This part forms the outlet of a laboratory hand pump and must hold the liquid in the spout when the flow stops, even ethanol (22 mN/m, 790 kg/m³), yet pass 33 cm³/s of water with less than 0.2 bar of loss. It is pushed up into the square-cut end of a vertical FEP tube, 6.0 mm outside and 4.4 mm inside, which is straight for 13 mm above that end, and it must stay there against 0.5 bar. A closing cap slides over it onto the tube: its tapered bore is 5.94 mm wide at the tube's end and 5.34 mm at its floor, 8.6 mm below; acids, solvents and autoclaving at 121 °C are normal, and the yearly need is 8,000.

Dripping starts when air can rise past the liquid column. That stops in bores under 1.84 capillary lengths; for ethanol 1.84 × 1.68 mm = 3.1 mm. The bore is therefore 3.0 mm at both ends and 2.9 mm at its narrowest. Water at 33 cm³/s runs there at 5 m/s, about 0.13 bar of dynamic pressure.

PFA bears the reagents and the autoclave, and moulding repeats the small bore.

A 7 mm spigot goes into the tube. Its shank is 4.46 mm, just tight, and its barb is 4.84 mm, 1.1 times the tube's bore. The pressure pushes with only 0.05 × 15.2 = 0.8 N. The barb lies in two jaws of the mould.

Below the tube a 5.0 mm shoulder rests on the cut end. It is narrower than the tube, so the cap passes over it and grips the tube itself. The tip reaches 3 mm down and narrows to 4.2 mm, leaving only a 0.6 mm ring for a drop to cling to.

CAD program (CadQuery, mm):

```python
"""Nozzle."""

import math
import cadquery as cq

CREST = 1.1
TUBE_BORE = 4.4
NOZZLE_BORE, NOZZLE_R, NOZZLE_LENGTH, NOZZLE_SPIGOT = 3, 2.5, 3, 7  # a bore under 3.1 holds a column of ethanol


def hose_barb(bore, tight, root, end):
    """The outside of a spigot, from its root to its end."""
    shank, way = (bore + tight) / 2, math.copysign(1, end - root)
    return [(shank, root), (shank, end - way * 2.3), (CREST * bore / 2, end - way * 2), (bore / 2 - 0.1, end)]


nozzle = (
    cq.Workplane("XZ")
    .polyline([
        (NOZZLE_BORE / 2, -NOZZLE_LENGTH), (NOZZLE_BORE / 2 + 0.6, -NOZZLE_LENGTH), (NOZZLE_R, -0.6), (NOZZLE_R, 0),
        *hose_barb(TUBE_BORE, 0.06, 0, NOZZLE_SPIGOT), (NOZZLE_BORE / 2, NOZZLE_SPIGOT), (NOZZLE_BORE / 2 - 0.05, 0),
    ])
    .close()
    .revolve(360, (0, 0, 0), (0, 1, 0))
)

result = nozzle
```
